We need the playing surface of a guitar neck, 1,500 a year. Datum: bridge line, centreline and the neck's flat glue face.

- Neck: 42 mm wide at 711 mm from the bridge line, where the nut stands, widening evenly to 58 mm at 168 mm. The corners at that wide end have 6 mm radii. The board closes the truss rod's channel.
- Three 3 mm pins stand 2.5 mm out of the glue face, at (0, 183), (10, 558) and (-10, 558).
- Frets: 24, at 711 / 2^(n/12). The wire comes bent to a 350 mm radius, 1.2 mm high, with a tang 1.5 mm deep and 0.64 mm thick, 0.94 mm over its barbs.
- Strings pass the nut 7.5 mm above the glue face at the centreline, and must clear the fret line there by 0.3 mm.
- Twelve white plugs, 1.9 x 3 mm, mark the bass edge at frets 3, 5, 7, 9, 12, 15, 17, 19, 21 and 24, with pairs at 12 and 24.

Fingers, sweat and steel strings wear it for years.

The string line fixes the thickness: 7.5 less 0.3 of clearance and 1.2 of fret leaves 6 mm at the crown. The top follows the wire's 350 mm radius, so the long edges thin to 5.4 mm at the nut and 4.8 mm at the wide end.

Rosewood is hard enough for fingers and strings, and needs only oil. The board is routed, then slotted with a 0.6 mm saw. The barbs bite 0.17 mm into each wall. The slots follow the radius at 1.8 mm depth, 0.3 mm more than the tang, so the fret's crown seats before its tang bottoms. They run out at both edges, which lets the saw pass through.

Pin holes are 3.05 mm wide and 2.7 mm deep before the drill's point, so the board slips over the pins and lies flat on the glue. All three fall between slots. The marker holes are 2 mm wide and 3 mm deep, 2.4 mm above the glue face and midway between frets, or 2.2 mm either side of that for a pair.

The model, in CadQuery:

```python
"""Fingerboard. X runs to the treble side, Y from the bridge line to the nut; the glue face is at z = 2, not 0."""

import cadquery as cq

SCALE, FRETS = 711, 24
NUT_W = 42
HEEL_Y, HEEL_W, HEEL_R = 168, 58, 6  # the wide end
GLUE_Z, BOARD_T, BOARD_R = 2, 6, 350
PINS = [(0, 183), (10, 558), (-10, 558)]
PIN_UP = 2.5
PIN_SLIP = 3.05
FRET_Y = [SCALE / 2 ** (n / 12) for n in range(FRETS + 1)]  # 0 is the nut
SLOT_W, SLOT_D = 0.6, 1.8  # the standard saw cut for its tang, following the board's radius
DOT_Y = [(FRET_Y[n] + FRET_Y[n - 1]) / 2 + off for n in (3, 5, 7, 9, 12, 15, 17, 19, 21, 24) for off in ((0,) if n % 12 else (-2.2, 2.2))]
DOT_D, DOT_L = 2, 3


def half_width(y):
    return (NUT_W + (HEEL_W - NUT_W) * (SCALE - y) / (SCALE - HEEL_Y)) / 2


def turned(*profile):
    """A solid of revolution about z from points (r, z)."""
    return cq.Workplane("XZ").polyline(profile).close().revolve(360, (0, 0, 0), (0, 1, 0))


def drill(body, places, d, depth):
    """Drills each place along its -z, with the drill's point beyond depth."""
    bit = turned((0, 0), (0, -depth - 0.3 * d), (d / 2, -depth), (d / 2, 0)).val()
    for place in places:
        body = body.cut(cq.Workplane(obj=bit.moved(place)))
    return body


PIN_HOLES = [cq.Location((x, y, GLUE_Z), (0, 1, 0), 180) for x, y in PINS]
DOTS = [cq.Location((-half_width(y) - 1, y, GLUE_Z + 2.4), (0, 1, 0), -90) for y in DOT_Y]

BOARD_AXIS_Z = GLUE_Z + BOARD_T - BOARD_R

board = (
    cq.Workplane("XY", origin=(0, 0, GLUE_Z))
    .polyline([(side * half_width(y), y) for side, y in ((-1, HEEL_Y), (1, HEEL_Y), (1, SCALE), (-1, SCALE))])
    .close()
    .extrude(BOARD_T + 1)
    .edges("|Z")
    .edges("<Y")
    .fillet(HEEL_R)
)
board = board.intersect(
    cq.Workplane("XZ", origin=(0, 0, BOARD_AXIS_Z)).circle(BOARD_R).extrude(-(SCALE + 5))
)
for y in FRET_Y[1:]:
    board = board.cut(
        cq.Workplane("XZ", origin=(0, y, BOARD_AXIS_Z))
        .circle(BOARD_R + SLOT_D)
        .circle(BOARD_R - SLOT_D)
        .extrude(SLOT_W / 2, both=True)
    )
board = drill(board, DOTS, DOT_D, DOT_L + 1)
board = drill(board, PIN_HOLES, PIN_SLIP, PIN_UP + 0.2)

result = board
```
